At the rear of a mobile robot's equipment bay, a plate closes an opening and holds the charging socket and the button that restarts the drives. The opening is 106 × 35 mm, with M4 threads round it on a 114 × 44 mm rectangle; from their common centre, the M16 socket sits 40 mm to one side and the M12 button 40 mm to the other, each clamped by its own nut. The plate sees the push and pull of a plug by hand on dry indoor floors, it should come off with both fittings still wired, and 30 are made a year.

Nothing here needs more than flat sheet. I use 1.9 mm aluminium 5052, laser cut and powder coated; both fittings clamp it between flange and nut, and two of the plate's screws stand within 28 mm of each, so a plug's push hardly bends it.

At 126 × 56 mm it overlaps the opening by about 10 mm all round, which covers the M4 screws with 6 mm from their centres to the edge. The corners are rounded by 2 mm. The socket's hole is 16.2 mm and the button's 12.2 mm, 0.1 mm of room on each radius in bare metal. Powder coat is commonly 0.06 to 0.1 mm thick and would take most or all of that, so both holes are plugged while the plate is coated. Four 4.5 mm holes take the screws. Since both fittings pass the 35 mm high opening, the finished plate comes out with its leads attached.

The model, in FreeCAD:

```python
"""Socket plate."""

import FreeCAD as App
import Part
from FreeCAD import Vector

CLEARANCE = {2: 2.4, 2.5: 2.9, 3: 3.4, 4: 4.5, 5: 5.5, 6: 6.6, 8: 9}
THIN = 1.9
FACE_PLATE = (126, 56)
FACE_SCREWS = (114, 44)
SWITCH_X, SWITCH_CUT, CHARGE_HOLE, RESET_HOLE = 40, (22, 28.7), 16.2, 12.2


def grid(size):
    return [(sx * size[0] / 2, sy * size[1] / 2) for sx in (-1, 1) for sy in (-1, 1)]


def block(size, x=0):
    return Part.makeBox(size[0], size[1], THIN, Vector(x - size[0] / 2, -size[1] / 2, 0))


def drilled(places, d, depth):
    return [Part.makeCylinder(d / 2, depth, place, Vector(0, 0, -1)) for place in places]


def cleared(places, m, depth):
    return drilled(places, CLEARANCE[m], depth)


def on_top(points, z):
    return [Vector(x, y, z) for x, y in points]


switch = False

plate = block(FACE_PLATE)
plate = plate.makeFillet(2, [e for e in plate.Edges if e.BoundBox.ZLength > THIN / 2])

if switch:
    cuts = [block(SWITCH_CUT, SWITCH_X)]
else:
    cuts = drilled(on_top([(SWITCH_X, 0)], THIN), CHARGE_HOLE, THIN)
    cuts += drilled(on_top([(-SWITCH_X, 0)], THIN), RESET_HOLE, THIN)
cuts += cleared(on_top(grid(FACE_SCREWS), THIN), 4, THIN)

result = plate.cut(cuts)
Part.show(result)
```
